The thumb piece that throws tips off a pipette. It slides 10 mm down the side of the grip under up to 25 N.

Zero is the grip's axis and foot; x points to the pusher's side. It must drive a pinion (module 0.6, 10 teeth, 25°, 6 mm wide) on its outer side. The pinion's centre is at x 14.3, height 81 mm, and sinks 5 mm during the stroke.

A sliding guide of acetal carries the pusher. From 44 to 89 mm high its outside is 11.3 mm in radius about x 8.8 and ends at x 10.5. It offers four holes facing outward at x 14.2, at y ±6.3 and heights 58 and 88.4 mm: 1.5 mm wide, 1.8 mm for the first 0.4 mm. Inside, keep 9.4 mm radius about x 8.8 free, except at pinion and holes. Above 89 mm a finger rest sweeps 13.2 mm radius.

The thumb reaches heights of 98 to 110 mm. 20,000 a year.

The thumb's 25 N should reach the pinion by the shortest way, so I mould the rack into the pusher itself. The joint to the guide is then spared that force during the stroke, and takes only the outward push of the 25° teeth: 25 N × tan 25° = 12 N, which pulls on the pegs. Acetal makes a quiet rack and feels smooth under the thumb.

The body is a shell of 11.2 mm outer radius, 1.7 mm thick, which continues the guide's outline. At the top it flares outward into a sloping pad about 22 mm wide and 11 mm deep, around 104 mm high. The pad's middle lies near x 19, and the rack's pitch line at x 17.3, so a central push hardly tips the pusher. Above 89 mm the inside is cut to 13.45 mm radius, clear of the finger rest.

The pusher moves 5 mm relative to the pinion, so five teeth, 9.4 mm of rack, keep it in mesh at both ends.

Four pegs of 1.8 mm start in the wide mouths of the guide's holes and melt into the 1.5 mm bores by ultrasonic welding. Straight pegs would be just as wide as the mouths, which leaves no play for moulding tolerances. So the first 0.8 mm of each peg is tapered, from 1.4 mm at the tip to 1.8 mm. When the taper meets the bore, 0.4 mm down, the peg is 1.7 mm wide at the mouth's entrance and still has 0.05 mm of play a side. A taper only as long as the mouth is deep would bring the full 1.8 mm to the entrance before the peg met the bore.

CAD program (FreeCAD, mm):

```python
"""Pusher."""

import math
import FreeCAD as App
import Part
from FreeCAD import Vector

EJECT = 10
RELEASE = EJECT / 2
REST_Z = 89
REST_R = 13.2
SIDE_X = 8.8
PUSHER_R = 11.2
EDGE_X = 8.3
TRIM_X = 10.5
PUSHER_Z = 44
GEAR_M = 0.6
GEAR_TEETH = 10
GEAR_ANGLE = 25
GEAR_W = 6
GEAR_X = 14.3
GEAR_Z = 81
GEAR_R = GEAR_M * GEAR_TEETH / 2
PEG_Y = 6.3
PEG_Z = (58, 88.4)
PEG_R = 0.9
PEG_L = 4.5
PEG_TIP_R = 0.7
PEG_TAPER = 0.8  # twice the depth of the holes' mouths
SWEEP_R = REST_R + 0.25


def slab(x0, x1, width, z0, z1, y=0):
    return Part.makeBox(x1 - x0, width, z1 - z0, Vector(x0, y - width / 2, z0))


def rack(side, numbers, width):
    """Rack teeth and their backing on one side of the ejector pinion."""
    step, root = math.pi * GEAR_M, GEAR_X + side * (GEAR_R + 1.25 * GEAR_M)
    tip = root - side * 1.25
    half_root = 1.6 / 2
    half_tip = half_root - 1.25 * math.tan(math.radians(GEAR_ANGLE))
    z0, z1 = GEAR_Z + numbers[0] * step, GEAR_Z + (numbers[-1] + 1) * step
    points = [(root + side * 0.5, z0), (root, z0)]
    for i in numbers:
        z = GEAR_Z + (i + 0.5) * step
        points += [(root, z - half_root), (tip, z - half_tip), (tip, z + half_tip), (root, z + half_root)]
    points += [(root, z1), (root + side * 0.5, z1)]
    outline = Part.makePolygon([Vector(x, -width / 2, z) for x, z in points + points[:1]])
    return Part.Face(outline).extrude(Vector(0, width, 0))


def side_round(r, z0, z1):
    # seam on the -x side, away from the part
    cylinder = Part.makeCylinder(r, z1 - z0, Vector(SIDE_X, 0, z0))
    return cylinder.rotated(Vector(SIDE_X, 0, 0), Vector(0, 0, 1), 180)


def peg(y, z):
    """A peg whose tapered end finds the mouth and bore of its hole."""
    x, outward = 12.5, Vector(1, 0, 0)
    end = Part.makeCone(PEG_TIP_R, PEG_R, PEG_TAPER, Vector(x, y, z), outward)
    return end.fuse(Part.makeCylinder(PEG_R, PEG_L - PEG_TAPER, Vector(x + PEG_TAPER, y, z), outward))


PUSHER_ROWS = [(REST_Z, 0), (92, 0.1), (95, 0.7), (98, 2.2), (100.5, 3.7), (103, 4.3), (107, 4.3)]  # height, flare toward the thumb


def pusher_form(inset):
    r = PUSHER_R - inset
    rows = []
    for z, flare in PUSHER_ROWS:
        center = Vector(SIDE_X, 0, z)
        ellipse = Part.Ellipse(center, r + flare, r).toShape()
        rows.append(Part.Wire([ellipse.rotated(center, Vector(0, 0, 1), 180)]))
    form = Part.makeLoft(rows, True, False, False, 8)

    start, end = Vector(-8, -15, 105.8 - inset), Vector(26, -15, 101.8 - inset)
    pad = Part.Arc(start, Vector(12, -15, 105 - inset), end).toShape()
    above = Part.makePolygon([end, Vector(26, -15, 110), Vector(-8, -15, 110), start])
    form = form.cut(Part.Face(Part.Wire([pad] + above.Edges)).extrude(Vector(0, 30, 0)))
    if not inset:
        top = max(form.Faces, key=lambda f: f.CenterOfMass.z)
        form = form.makeFillet(1.2, top.Edges)
    return form.fuse(side_round(r, PUSHER_Z - inset, REST_Z))


pusher = pusher_form(0).cut(pusher_form(1.7))
pusher = pusher.cut(slab(EDGE_X - 30, EDGE_X, 40, 0, 120))
pusher = pusher.cut(slab(0, TRIM_X, 25, 0, REST_Z))
pusher = pusher.cut(slab(GEAR_X, GEAR_X + GEAR_R + 1.25 * GEAR_M, GEAR_W + 0.6, GEAR_Z - 3, GEAR_Z + RELEASE + 3))
pusher = pusher.fuse(rack(1, range(-1, 4), GEAR_W))
# pegs, as shear joints for ultrasonic welding
pegs = [
    peg(side * PEG_Y, z)
    for side in (-1, 1)
    for z in PEG_Z
]
pusher = pusher.fuse(pegs)
sweep = Part.makeCylinder(SWEEP_R, 110).rotated(Vector(0, 0, 0), Vector(0, 0, 1), 180)
pusher = pusher.cut(sweep).removeSplitter()

result = pusher
Part.show(result)
```
